The rotating top of an outrunner motor links a magnet ring, a shaft and a propeller, at up to 45,000 rpm and 7 mN m. Taking the top of the upper bearing as zero, the 1.49 mm shaft rises to 7.5 mm, the bearing's inner ring is 2.2 mm across, the fixed coils reach 0.05 mm, and a steel ring of 15.8 mm outside and 14.6 mm bore has its top at -0.2. Twelve magnets of 24 degrees and 1.1 mm thickness line that ring from -1.0 downwards and must be evenly spaced; the propeller's flat hub, 9.2 mm across and 3.8 mm high, has to sit wholly on the shaft. Air must pass through to cool the coils. Yearly need: 6,000.

Running true at 45,000 rpm matters most, so bore, rim and spigot are turned in one chucking from light 7075 bar. Windows and magnet seats are milled afterwards.

The bore is 1.47 mm, a 0.02 mm press on the shaft over the 2.45 mm between its bevels. A 2.2 mm boss underneath touches only the bearing's inner ring. The roof starts at 0.6 mm, clear of the coils. The propeller's seat lies at 2.7 mm, so the shaft passes 1 mm beyond the hub.

The spigot is 14.58 mm across and 0.8 mm long, and leaves a thin glue gap in the steel ring. It ends in twelve teeth, 1 mm long and 5.5 degrees wide. These fit the 6-degree gaps between magnets and space them without a jig. Six windows between 1.1 mm spokes let air through. The top slopes at 30 degrees from the seat to a dish, where 0.7 mm of roof remains.

The part in build123d (millimetres):

```python
"""Bell. Heights count from the motor's foot; the top of the upper bearing, the brief's zero, lies at z = 7.1."""

import math
from build123d import *

TUBE_Z = 7.1
SHAFT_D = 1.5
GROUND_D = SHAFT_D - 0.01  # the shaft as ground: it slips through a bearing at the low limit of ISO 492
BELL_D, RING_BORE = 15.8, 14.6
SEAM_Z = 6.9
RIM_Z = 8.7
SEAT_Z = 9.8
DISH_D, DISH_Z, DISH_ANGLE = 13.6, 8.4, 30  # the cone runs down inside the rim to this circle
SEAT_FACE_D, CONE_D, RIM_BORE = (DISH_D + way * 2 * (z - DISH_Z) / math.tan(math.radians(DISH_ANGLE)) for way, z in ((-1, SEAT_Z), (-1, RIM_Z), (1, RIM_Z)))
SPIGOT_L, BELL_BORE, BELL_ROOF_Z, BELL_BOSS_D, BOSS_LEAD_IN = 0.8, 13.6, 7.7, 2.2, 0.1
COMB_L, COMB_ARC = 1, 5.5  # the spigot ends in twelve teeth that space the magnets and steady the ring
SPOKES, SPOKE_W, VENT_FROM_D, VENT_TO_D, VENT_R = 6, 1.1, 7.4, 13.5, 0.8
PRESS = 0.02  # interference of the shaft in the bore
POLES = 12
GLUE_LINE = 0.02
SPIGOT_D = RING_BORE - GLUE_LINE  # the flux ring slips on and is bonded with retaining compound
EDGE = 0.15


def polar(r, angle):
    return r * math.cos(math.radians(angle)), r * math.sin(math.radians(angle))


def vent_sketch():
    """One window of the bell, between the spokes that lie half a pitch to each side of +X."""
    with BuildSketch() as vent:
        Circle(VENT_TO_D / 2)
        Circle(VENT_FROM_D / 2, mode=Mode.SUBTRACT)
        apex = Vector(SPOKE_W / 2 / math.sin(math.pi / SPOKES), 0)
        Polygon(apex, apex + Vector(polar(BELL_D, -180 / SPOKES)), apex + Vector(polar(BELL_D, 180 / SPOKES)), align=None, mode=Mode.INTERSECT)
        fillet([v for v in vent.vertices() if abs(v.Y) > 0.01], VENT_R)
    return vent.sketch


r, spigot, bore, foot = BELL_D / 2, SPIGOT_D / 2, (GROUND_D - PRESS) / 2, SEAM_Z - SPIGOT_L - COMB_L
vent, gap = vent_sketch(), (360 / POLES - COMB_ARC) / 2
with BuildPart() as bell:
    with BuildSketch(Plane.XZ):
        Polygon((bore, TUBE_Z + BOSS_LEAD_IN), (bore + BOSS_LEAD_IN, TUBE_Z), (BELL_BOSS_D / 2, TUBE_Z), (BELL_BOSS_D / 2, BELL_ROOF_Z), (BELL_BORE / 2, BELL_ROOF_Z),
                (BELL_BORE / 2, foot), (spigot, foot), (spigot, SEAM_Z), (r, SEAM_Z), (r, RIM_Z - EDGE), (r - EDGE, RIM_Z), (RIM_BORE / 2, RIM_Z), (DISH_D / 2, DISH_Z),
                (SEAT_FACE_D / 2, SEAT_Z), (bore + EDGE, SEAT_Z), (bore, SEAT_Z - EDGE), align=None)
    revolve(axis=Axis.Z)
    with BuildSketch(Plane.XY.offset(foot)):  # a seat for each magnet
        with PolarLocations(0, POLES):
            Polygon((1, 0), polar(BELL_BORE / 2 - 1, -gap), polar(BELL_D, -gap), polar(BELL_D, gap), polar(BELL_BORE / 2 - 1, gap), align=None)
    extrude(amount=COMB_L, mode=Mode.SUBTRACT)
    with BuildSketch():
        with PolarLocations(0, SPOKES):
            add(vent)
    extrude(amount=SEAT_Z, mode=Mode.SUBTRACT)

result = bell.part
```
